This is the front link of a robot leg's parallelogram, 280 mm between its pivot axes. Four a year.

Datum: the knee axis, x across, z along the link. At the knee, a servo's output disc drives the link at x = +46.24: 28 mm across, eight M2.5 threads on a 22 mm circle, a 12 mm centring stub. On the other side an 8 mm pin carries it, in a flanged bush 10 mm outside and 5.5 mm long. At z = 280 two more such pins carry it, beside fixed bosses whose faces stand at x = ±45.5.

The knee's box fills the space between the sides up to z = 26.5, and the block at the far end reaches up to 36 mm toward the knee. The rear link runs 60 mm behind, with round ends of 15 mm radius at the knee, and the two must close to at least 65°.

A kick pushes or pulls with 2.2 kN; the servo adds 10 Nm. Leads up to 8 mm thick as a bundle run down the side away from the servo. Keep it light.

Two rails joined by a web is a channel, so I start from standard 101.6 x 31.75 mm 6061 channel and mill it. Its rails stand 0.5 mm off the far bosses. A 0.2 mm skimmed seat gives the servo's disc a flat face.

The rails' rear edge lies 6.5 mm behind the pivot line. Folding stops when 60 x cos θ = 15 + 6.5, at 69°, which leaves 4° over the need.

The web is thinned to 2 mm and runs only from z = 47 to 204, clear of knee and block. Three windows of 68 x 39 mm leave four rungs, which brace the rails against buckling sideways. They are too thin to pass on much of the servo's torque, so the driven rail carries nearly all 10 Nm.

Slots 14 mm wide lighten the rails. Near the far end, where the rail tapers, about 27 mm² remains: 1.1 kN gives 41 MPa of direct stress. The driven rail's first slot, by the knee, is worse: the 3 x 4.76 mm strip behind it takes 0.79 kN of the kick and 0.5 kN from the servo's torque, together about 90 MPa. 6061-T6 yields at 240 MPa, so it holds. Three 4 mm holes between the slots take cable ties for the leads. The bush seats and the 12 mm pilot are reamed.

The part in CadQuery (millimetres):

```python
"""Front ladder A."""

import math
import cadquery as cq

PLATE_5 = 4.76
CORNER = 3.5  # inside radius of milled windows
LEAD_IN = 0.4
CLEARANCE = {2: 2.4, 2.5: 2.9, 3: 3.4, 4: 4.5, 5: 5.5}

HORN_CIRCLE, HORN_PILOT, HORN_SCREW = 22, 12, 2.5  # the horn's eight tapped holes
BUSH_SEAT = 10
LINK = 280
LADDER_W, CHANNEL_H, RAIL_T = 101.6, 31.75, PLATE_5
RAIL_IN = LADDER_W / 2 - RAIL_T
HORN_SEAT, HORN_SEAT_CUT = 0.2, (20, 44)  # milled into the driven rail's inner face
HORN_FACE = RAIL_IN + HORN_SEAT
RAIL_FRONT, RAIL_BACK, RAIL_TIP_R, RAIL_TAPER = 15, 6.5, 10.5, 50  # the rails' side outline
RAIL_SLOTS, RAIL_SLOT_W, RAIL_SLOT_Y = ((22, 53), (74, 118), (132, 183), (197, 258)), 14, -3.5
RAIL_TIE_AT = (67, 125, 190)
RAIL_TIE_HOLE = 4
WEB_T, WEB_CORNER, RUNG_PITCH, WINDOW_W, WINDOWS = 2, 5, 49, 68, 3
FRONT_WEB = (125.5, 10)

middle, rung = FRONT_WEB

# The rails' side outline, across the whole width
back_low = math.sqrt(RAIL_FRONT**2 - RAIL_BACK**2)
back_high = LINK - math.sqrt(RAIL_TIP_R**2 - RAIL_BACK**2)
body = (
    cq.Workplane("YZ", origin=(-LADDER_W / 2, 0, 0))
    .moveTo(-RAIL_FRONT, 0)
    .threePointArc((0, -RAIL_FRONT), (RAIL_BACK, back_low))
    .lineTo(RAIL_BACK, back_high)
    .threePointArc((0, LINK + RAIL_TIP_R), (-RAIL_TIP_R, LINK))
    .lineTo(-RAIL_FRONT, LINK - RAIL_TAPER)
    .close()
    .extrude(LADDER_W)
    .edges("|X")
    .edges(cq.selectors.BoxSelector((-1, RAIL_BACK - 0.1, 0), (1, RAIL_BACK + 0.1, LINK)))
    .fillet(8)
)

for low, high in RAIL_SLOTS:
    slot = (
        cq.Workplane("YZ", origin=(-LADDER_W, RAIL_SLOT_Y, (low + high) / 2))
        .slot2D(high - low, RAIL_SLOT_W, 90)
        .extrude(2 * LADDER_W)
    )
    body = body.cut(slot)

# The channel between the rails
channel = cq.Workplane("XY", origin=(0, WEB_T - RAIL_FRONT, LINK / 2)).box(
    2 * RAIL_IN, CHANNEL_H, 2 * LINK, centered=(True, False, True)
)
body = body.cut(channel)

# The web's ends and windows
end = (WINDOWS * RUNG_PITCH + rung + LINK) / 2
web_ends = (
    cq.Workplane("XZ", origin=(0, 0, middle))
    .pushPoints([(0, -end), (0, end)])
    .box(2 * RAIL_IN, LINK, 2 * CHANNEL_H)
    .edges("|Y")
    .fillet(WEB_CORNER)
)
windows = (
    cq.Workplane("XZ", origin=(0, 0, middle))
    .rarray(1, RUNG_PITCH, 1, WINDOWS)
    .box(WINDOW_W, RUNG_PITCH - rung, 2 * CHANNEL_H)
    .edges("|Y")
    .fillet(CORNER)
)
horn_seat = (
    cq.Workplane("XZ", origin=(HORN_FACE - HORN_SEAT_CUT[0] / 2, 0, 0))
    .box(*HORN_SEAT_CUT, 2 * CHANNEL_H)
    .edges("|Y")
    .fillet(WEB_CORNER)
)
body = body.cut(web_ends).cut(windows).cut(horn_seat)

# The driven rail: horn screws, horn pilot and bush seat
body = (
    body.copyWorkplane(cq.Workplane("YZ", origin=(LADDER_W / 2, 0, 0)))
    .polarArray(HORN_CIRCLE / 2, 45, 360, 8)
    .hole(CLEARANCE[HORN_SCREW], RAIL_T)
)
body = (
    body.copyWorkplane(cq.Workplane("YZ", origin=(LADDER_W / 2, 0, 0)))
    .pushPoints([(0, 0)])
    .cskHole(HORN_PILOT, HORN_PILOT + 2 * LEAD_IN, 90, RAIL_T)
)
body = (
    body.copyWorkplane(cq.Workplane("YZ", origin=(LADDER_W / 2, 0, 0)))
    .pushPoints([(0, LINK)])
    .cskHole(BUSH_SEAT, BUSH_SEAT + 2 * LEAD_IN, 90, RAIL_T)
)

# The idler rail: bush seats and cable ties
body = (
    body.copyWorkplane(cq.Workplane("ZY", origin=(-LADDER_W / 2, 0, 0)))
    .pushPoints([(0, 0), (LINK, 0)])
    .cskHole(BUSH_SEAT, BUSH_SEAT + 2 * LEAD_IN, 90, RAIL_T)
)
body = (
    body.copyWorkplane(cq.Workplane("ZY", origin=(-LADDER_W / 2, 0, 0)))
    .pushPoints([(z, RAIL_SLOT_Y) for z in RAIL_TIE_AT])
    .hole(RAIL_TIE_HOLE, RAIL_T)
)

result = body
```
